Job: carry the belt's drive into the small strain wave reducer that pitches a robot's wrist. One shaft per robot, 1,500 a year.

Measure from the outer face of the larger bearing; positive is outward.
- Bearing 5 × 16 × 5: from 0 to −5 mm.
- Bearing 5 × 11 × 5: from −14 to −19 mm; its inner ring is 6.9 mm across.
- Seal lip for a 7 mm shaft: −5.5 to −7.5 mm.
- Pulley, 5 mm bore: 0 to 9.5 mm, with two set screws at 5 mm, at right angles to each other.
- Wave generator, 5 mm bore with a flat 0.5 mm deep: −19 to −27 mm. It must be held against the small bearing's ring.

The bearings go on from both ends and have no circlips. Peak torque is 0.17 N·m, the belt pulls 36 N sideways at 5 mm, and the shaft turns at up to 7,600 rpm. The inner end runs in grease.

Two bearings pushed on from opposite ends need a shoulder each, and the seal needs a 7 mm track between them. One 7 mm collar, 9 mm long, does all three jobs.

The shaft is turned from C45 and every diameter is ground, because at 7,600 rpm the seats must run true. The bearing seats are 5.004 mm, a light press. The ends are 4.99 mm, so pulley and wave generator slide on.

Plain C45 is too soft for the seal's track. The lip rubs at π × 7 mm × 7,600 rpm = 2.8 m/s, for which seal makers ask at least 45 HRC; untreated C45 has about 200 HB, less than half the hardness, and the lip would wear a groove and let grease out. So the collar is induction hardened to 50 to 55 HRC before the diameters are ground, and the grinding takes out what the heat has warped. The ends stay soft for their flats and the M2 thread.

Strength is not the limit. The belt bends the shaft with 36 N × 7.5 mm = 0.27 N·m about the first bearing's middle, which is 22 MPa in 5 mm steel. Torsion at the flats, taken as a 4.5 mm round, is about 10 MPa.

A flat 0.5 mm deep at each end passes on the torque; a keyway would cut far deeper into 5 mm. An M2 thread in the inner end takes a screw and washer. The shaft stops 0.3 mm short of the wave generator's face, so the washer clamps the generator and not the shaft. The steel is blackened.

CAD program (build123d, mm):

```python
"""Pitch shaft."""

import math
from collections import namedtuple
from build123d import *

REAR = (1, 0, 0)
FAR = (0, 1, 0)
DOWN = (0, 0, -1)
UP = (0, 0, 1)
RING_GRIP, FIT = 0.004, 0.02  # k5 under a bearing's inner ring; over or under size where a ring or dowel slides or is pressed
PITCH = {2: 0.4, 2.5: 0.45, 3: 0.5, 4: 0.7, 5: 0.8, 6: 1, 8: 1.25}
Cup = namedtuple("Cup", "flange start thick bolts screw body length teeth width race face step face_bolts face_screw count bore shaft hub")
CUP_20 = Cup(93, 0, 10, 82, 5, 72, 38, 51, 8, 58, 45, 2.5, 32, 6, 6, 16, 8, 4)
CUP_11 = Cup(58, 15.5, 3, 50, 3, 42, 21.5, 28, 5, 35, 34, 1, 29, 2.5, 4, 14, 5, 3)  # the short, light series of size 11 units
CAM_GAP = 0.5
BELT_PITCH = 3
BELT_LAND = 0.38
GROOVE_R, GROOVE_DEPTH, TIP_R, FLANK_ANGLE = 0.95, 1.25, 0.3, 15  # HTD 3M
PLAIN_LENGTH = 9.5
Bearing = namedtuple("Bearing", "bore outside width ring")
B625 = Bearing(5, 16, 5, 8.5)
B685 = Bearing(5, 11, 5, 6.9)
Seal = namedtuple("Seal", "bore outside width")
WRIST_SEAL = Seal(7, 11, 2)
CARTRIDGE = 14
WRIST_CARTRIDGE = 19
Shaft = namedtuple("Shaft", "d collar_d screw top journal collar second seat")  # the lengths follow one another from the top down
PITCH_SHAFT = Shaft(5, WRIST_SEAL.bore, 2, PLAIN_LENGTH, B625.width, WRIST_CARTRIDGE - B625.width - B685.width, B685.width, CUP_11.width + CUP_11.hub)
FLAT, KEYED = 0.5, 8  # the 5 mm shafts have flats of this depth, the 8 mm shafts have keys
KEY = 3
KEY_LENGTH = 8
KEY_SUNK = 1.8


def seat(point, way=UP, turn=0):
    """A place with its z along way, turned about it."""
    return Plane(point, x_dir=(0, 1, 0) if way[0] else (1, 0, 0), z_dir=way).location * Rot(0, 0, turn)


def corners(*points):
    """An outline is a counter-clockwise list of circles (u, v, radius; negative where hollow) joined by tangents.
    This gives the circles of a polygon with rounded corners."""
    circles = []
    for before, (u, v, r), after in zip(points[-1:] + points, points, points[1:] + points[:1]):
        a, b = Vector(v - before[1], before[0] - u).normalized(), Vector(after[1] - v, u - after[0]).normalized()
        r = math.copysign(r, a.cross(b).Z)
        centre = Vector(u, v) - (a + b) * (r / (1 + a.dot(b)))
        circles.append((centre.X, centre.Y, r))
    return circles


def oblong(u0, u1, v0, v1, r):
    return corners((u0, v0, r), (u1, v0, r), (u1, v1, r), (u0, v1, r))


def profile(outline, inset=0):
    """The sketch of an outline, set in by inset."""
    with BuildSketch() as sketch:
        if len(outline) == 1:
            with Locations(outline[0][:2]):
                Circle(outline[0][2] - inset)
        else:
            normals = [math.atan2(b[1] - a[1], b[0] - a[0]) - math.acos((a[2] - b[2]) / math.dist(a[:2], b[:2]))
                       for a, b in zip(outline, outline[1:] + outline[:1])]
            arcs = []
            for (u, v, r), a, b in zip(outline, normals[-1:] + normals, normals):
                swing = (b - a) % math.tau if r > 0 else -((a - b) % math.tau)
                radius = math.copysign(max(abs(r) - inset * math.copysign(1, r), min(abs(r), 1)), r)
                shift = (r - inset - radius) / math.cos(swing / 2) if abs(radius) == 1 else 0
                u, v = u + shift * math.cos(a + swing / 2), v + shift * math.sin(a + swing / 2)
                arcs.append([(u + radius * math.cos(a + k * swing), v + radius * math.sin(a + k * swing)) for k in (0, 0.5, 1)])
            with BuildLine():
                for arc, following in zip(arcs, arcs[1:] + arcs[:1]):
                    ThreePointArc(*arc)
                    Line(arc[2], following[0])
            make_face()
    return sketch.sketch


def across(axis, level):
    return {"x": Plane.YZ.offset(level), "y": Plane.XZ.offset(-level), "z": Plane.XY.offset(level)}[axis]


def prism(outline, start, end, axis="y", inset=0, mode=Mode.ADD):
    """Feature: an outline extruded from start to end."""
    way = {"x": REAR, "y": FAR, "z": UP}[axis]
    extrude(across(axis, start) * profile(outline, inset), amount=end - start, dir=way, mode=mode)


def revolved(section, place=Location(), arc=360, mode=Mode.ADD):
    """Feature: a section of (radius, height), or (radius, height, blend), revolved about the z of a place."""
    with BuildSketch(Plane(place * Plane.XZ.location)) as sketch:
        with BuildLine():
            Polyline(*[corner[:2] for corner in section], close=True)
        make_face()
        for r, z, blend in [corner for corner in section if len(corner) == 3]:
            fillet(sketch.vertices().sort_by_distance((r, z))[0], blend)
    revolve(sketch.sketch, Axis(place.position, Plane(place).z_dir), arc, mode=mode)


Facing = namedtuple("Facing", "name way level outline stock", defaults=(None, 5))
Bore = namedtuple("Bore", "name way at d depth lead fit", defaults=(0, False))
Spigot = namedtuple("Spigot", "name way at d depth around lead", defaults=(0.5,))
Drilled = namedtuple("Drilled", "name way at d depth")
Reamed = namedtuple("Reamed", "name way at d depth")
Tapped = namedtuple("Tapped", "name way at d depth")
Slot = namedtuple("Slot", "name way at d depth")  # at: the ends of its middle line, or three points of its arc
Teeth = namedtuple("Teeth", "name way at count depth")


def axis_of(way):
    return "xyz"[[abs(v) for v in way].index(1)]


def pilot_hole(cut):
    """Diameter and depth of the drill that goes before a tap or a reamer."""
    return (cut.d - PITCH[cut.d], cut.depth + 2 * PITCH[cut.d]) if isinstance(cut, Tapped) else (round(cut.d - 0.2, 1), cut.depth + 1)


def cut_section(cut):
    """The section (radius, height) of a round machined feature, from its mouth down."""
    r, lead = cut.d / 2, getattr(cut, "lead", 0)
    if isinstance(cut, Spigot):
        return [(r, -cut.depth), (r, -lead), (r - lead, 0), (cut.around / 2, 0), (cut.around / 2, -cut.depth)]
    mouth = [(r + lead, 0), (r, -lead)] if lead else [(r, 0)]
    if isinstance(cut, (Tapped, Reamed)):
        d, depth = pilot_hole(cut)
        return [(0, 0), *mouth, (r, -cut.depth), (d / 2, -cut.depth), (d / 2, -depth), (0, -depth)]
    return [(0, 0), *mouth, (r, -cut.depth), (0, -cut.depth)]


def cut_bodies(cut):
    """What one machined feature takes away."""
    with BuildPart() as body:
        if isinstance(cut, Facing):
            prism(cut.outline or oblong(-400, 400, -400, 400, 2), cut.level, cut.level + sum(cut.way) * cut.stock, axis_of(cut.way))
            return [body.part]
        if isinstance(cut, Slot):
            mouth = Plane(seat(cut.at[0], cut.way))
            with BuildSketch(mouth):
                with BuildLine() as middle:
                    (Line if len(cut.at) == 2 else ThreePointArc)(*[mouth.to_local_coords(Vector(at)) for at in cut.at])
                SlotArc(middle.edge(), cut.d)
            extrude(amount=-cut.depth)
            return [body.part]
        if isinstance(cut, Teeth):
            with BuildSketch():
                Circle(pitch_radius(cut.count))
                add(profile(tooth_outline(cut.count)), mode=Mode.SUBTRACT)
            extrude(amount=-cut.depth)
        else:
            revolved(cut_section(cut))
    return [seat(at, cut.way) * body.part for at in cut.at]


def machine(cuts):
    """Features: the faces, then the bores, then the holes of the piece that is being built."""
    for kinds in (Facing, (Bore, Spigot), (Slot, Teeth), (Drilled, Reamed, Tapped)):
        if bodies := [body for cut in cuts if isinstance(cut, kinds) for body in cut_bodies(cut)]:
            add(bodies, mode=Mode.SUBTRACT)


def pitch_radius(teeth):
    return teeth * BELT_PITCH / math.tau


def groove_circle(teeth):
    """The radius on which the middles of a pulley's groove bottoms and tip radii lie."""
    return pitch_radius(teeth) - BELT_LAND - GROOVE_DEPTH + GROOVE_R


def tooth_outline(teeth):
    """Round bottoms, flanks that open outward, and rounded tips."""
    r = groove_circle(teeth)
    aside = (GROOVE_R + TIP_R) / math.cos(math.radians(FLANK_ANGLE)) / r
    angles = [(math.tau * k / teeth + side * aside, TIP_R if side else -GROOVE_R) for k in range(teeth) for side in (-1, 0, 1)]
    return [(r * math.cos(angle), r * math.sin(angle), radius) for angle, radius in angles]


def shaft_levels(shaft):
    """The collar's two faces, the end of the second journal, and the end of what sits on the last seat."""
    lengths = (shaft.journal, shaft.collar, shaft.second, shaft.seat)
    return [-sum(lengths[:k + 1]) for k in range(len(lengths))]


def shaft_section(shaft):
    upper, lower, second, end = shaft_levels(shaft)
    r, journal, collar, end = (shaft.d - FIT / 2) / 2, (shaft.d + RING_GRIP) / 2, shaft.collar_d / 2, end + 0.3 * bool(shaft.screw)
    return [(0, end), (r - 0.3, end), (r, end + 0.3), (r, second), *[(journal, second), (journal, lower)] * bool(shaft.second),
            (collar - 0.2, lower), (collar, lower + 0.5), (collar, upper - 0.5), (collar - 0.2, upper),
            (journal, upper), (journal, 0), (r, 0), (r, shaft.top - 0.3), (r - 0.3, shaft.top), (0, shaft.top)]


def keyway(name, middle):
    return Slot(name, REAR, [(KEYED / 2 + 0.1, 0, middle + side * (KEY_LENGTH - KEY) / 2) for side in (-1, 1)], KEY, KEY_SUNK + 0.1)


PULLEY_KEY, CAM_KEY = 4.5, -CARTRIDGE - CAM_GAP - (CUP_20.width + CUP_20.hub) / 2


def shaft_cuts(shaft):
    level, second, end = shaft.d / 2 - FLAT, shaft_levels(shaft)[2], shaft_section(shaft)[0][1]
    if shaft.d == KEYED:
        cuts = [keyway("Pulley key", PULLEY_KEY), keyway("Wave generator key", CAM_KEY)]
    else:
        cuts = [Facing("Outer flat", REAR, level, oblong(-8, 8, 1, shaft.top + 4, 4.2), 1),
                Facing("Inner flat", REAR, level, oblong(-8, 8, end - 5, second, 4.2), 1)]
    return cuts + [Tapped("End screw", DOWN, [(0, 0, end)], shaft.screw, 2 * shaft.screw + 2)] * bool(shaft.screw)


# The collar is the seal's track: induction hardened to 50 to 55 HRC before the diameters are ground
section = shaft_section(PITCH_SHAFT)
cuts = shaft_cuts(PITCH_SHAFT)

with BuildPart() as piece:
    revolved(section)
    machine(cuts)

result = piece.part
```
